Please design the plate that holds 96 pistons up against the piston plate of a pipetting head. x and y count from the middle of the array.

- Pistons: 8 along x, 12 along y, 9 apart. Shank 2.5, head 4 across and 1.2 high. They must be free to shift a little sideways.
- A foam pad 1 mm thick lies on the heads and must be squeezed by 0.3. It then presses each down with 6.3 N.
- Piston plate above: 88 x 110, corners 4. M3 threads at (±27, 0), (0, ±27) and (±18, ±45); 3 mm dowels at (±40, 0), standing 3 out; setting-pin holes at (±40.5, -18).
- A 7 mm sheath passes through the middle.
- Four push rods, 6 across, meet the underside at (±38.5, ±38.5): 135 N each, 380 N if jammed.
- The underside also lands flat on a deck as the lower stop.

300 a year.

The pad pushes the keeper away with 96 x 6.3 = 600 N, or 75 N on each of eight M3 screws. They are countersunk, because the underside has to land flat.

I mill it from 6061, 3.5 thick, to the piston plate's outline. A recess 70 x 106 and 1 deep takes the pad. In it, pockets 4.3 across and 0.9 deep let each head stand 0.3 proud, which sets the squeeze. That leaves a 1.6 mm floor with a 2.7 hole, so a piston has 0.1 mm a side at the shank.

Bosses of 6 mm round the screws reach up to the piston plate, so tightening can't crush the pad or bend the floor. The side rims are 9 wide, and the push rods strike wholly under them, where solid metal backs the blow. One dowel sits in a round hole, the other in a slot. The sheath gets a 7.3 hole.

The model, in FreeCAD:

```python
"""Keeper."""

import FreeCAD as App
import Part
from FreeCAD import Vector


def pair(x, y):
    """A place and its mirror image across the head's middle."""
    return [(x, y), (-x, y)]


def four(x, y):
    return pair(x, y) + pair(x, -y)


CLEARANCE = {2.5: 2.9, 3: 3.4, 4: 4.5}
COUNTERSINK = {2.5: 5.6, 3: 6.7, 4: 9}  # ISO 10642 heads
DOWEL_DEPTH = 4.5
DOWEL_FREE = 3.02
DOWEL_SLOT = 0.6  # only one dowel of a joint has a round hole; the others may wander this far in slots
LEAD_IN = 0.3
PITCH, COLUMNS, ROWS = 9, 8, 12
CHANNELS = [((i - (COLUMNS - 1) / 2) * PITCH, (j - (ROWS - 1) / 2) * PITCH) for j in range(ROWS) for i in range(COLUMNS)]
KEEPER_T = 3.5
PLATE_W, PLATE_L, PLATE_R = 88, 110, 4
PAD_W, PAD_L, PAD_T, PAD_R, PAD_SQUEEZE, PAD_BOSS_D = 70, 106, 1, 2.2, 0.3, 6
PISTON_HEAD_T = 1.2
KEEPER_WAY, HEAD_POCKET_D, HEAD_POCKET_DEPTH = 2.7, 4.3, PISTON_HEAD_T - PAD_SQUEEZE
KEEPER_RIB_SCREWS = pair(3 * PITCH, 0) + [(0, 3 * PITCH), (0, -3 * PITCH)]
KEEPER_FLOOR_SCREWS = four(2 * PITCH, 5 * PITCH)
KEEPER_SCREWS = KEEPER_RIB_SCREWS + KEEPER_FLOOR_SCREWS
KEEPER_DOWELS = pair(40, 0)
SETTING_HOLES = pair(40.5, -2 * PITCH)  # two loose 3 mm pins pass through here, and hold the piston plate in line with the deck during assembly
SHEATH_WAY = 7.3


def top(spots, z):
    """Places on a face that looks up, each with the direction into the part; under is the same for a face that looks down."""
    return [(Vector(x, y, z), Vector(0, 0, -1)) for x, y in spots]


def under(spots, z):
    return [(Vector(x, y, z), Vector(0, 0, 1)) for x, y in spots]


def rounded_box(w, l, h, r, z):
    """A box centred on the z axis, with its upright edges rounded."""
    box = Part.makeBox(w, l, h, Vector(-w / 2, -l / 2, z))
    upright = [e for e in box.Edges if abs(e.CenterOfMass.z - (z + h / 2)) < 1e-4]
    return box.makeFillet(r, upright)


def hole(place, d, depth):
    point, into = place
    return Part.makeCylinder(d / 2, depth, point, into)


def mouth(place, d):
    """The lead-in chamfer of a bore."""
    point, into = place
    return Part.makeCone(d / 2 + LEAD_IN, d / 2, LEAD_IN, point, into)


def countersunk(place, d, depth):
    point, into = place
    head = Part.makeCone(COUNTERSINK[d] / 2, CLEARANCE[d] / 2, (COUNTERSINK[d] - CLEARANCE[d]) / 2, point, into)
    return [hole(place, CLEARANCE[d], depth), head]


def slot(centre, d):
    """The outline of a slot along x."""
    x, r = DOWEL_SLOT / 2, d / 2
    a = centre + Vector(-x, -r, 0)
    b = centre + Vector(x, -r, 0)
    c = centre + Vector(x, r, 0)
    e = centre + Vector(-x, r, 0)
    return Part.Wire([
        Part.LineSegment(a, b).toShape(),
        Part.Arc(b, centre + Vector(x + r, 0, 0), c).toShape(),
        Part.LineSegment(c, e).toShape(),
        Part.Arc(e, centre + Vector(-x - r, 0, 0), a).toShape(),
    ])


def dowel_holes(places, depth=DOWEL_DEPTH):
    """A round hole at the first place, and slots along x at the others."""
    tools = [hole(places[0], DOWEL_FREE, depth), mouth(places[0], DOWEL_FREE)]
    for point, into in places[1:]:
        tools.append(Part.Face(slot(point, DOWEL_FREE)).extrude(into * depth))
        wide = slot(point, DOWEL_FREE + 2 * LEAD_IN)
        narrow = slot(point + into * LEAD_IN, DOWEL_FREE)
        tools.append(Part.makeLoft([wide, narrow], True, True))
    return tools


keeper = rounded_box(PLATE_W, PLATE_L, KEEPER_T, PLATE_R, 0)

# The pad's recess; the rim and a boss at each screw meet the piston plate
recess = rounded_box(PAD_W, PAD_L, PAD_T, PAD_R, KEEPER_T - PAD_T)
recess = recess.cut([hole(place, PAD_BOSS_D, PAD_T) for place in top(KEEPER_SCREWS, KEEPER_T)])
keeper = keeper.cut(recess)

cuts = []
for place in top(CHANNELS, KEEPER_T - PAD_T):
    cuts.append(hole(place, KEEPER_WAY, KEEPER_T))
    cuts.append(hole(place, HEAD_POCKET_D, HEAD_POCKET_DEPTH))
cuts.append(Part.makeCylinder(SHEATH_WAY / 2, KEEPER_T))
for place in under(KEEPER_SCREWS, 0):
    cuts += countersunk(place, 3, KEEPER_T)
for place in under(SETTING_HOLES, 0):
    cuts.append(hole(place, CLEARANCE[3], KEEPER_T))
cuts += dowel_holes(top(KEEPER_DOWELS, KEEPER_T), KEEPER_T)

result = keeper.cut(cuts).removeSplitter()
Part.show(result)
```
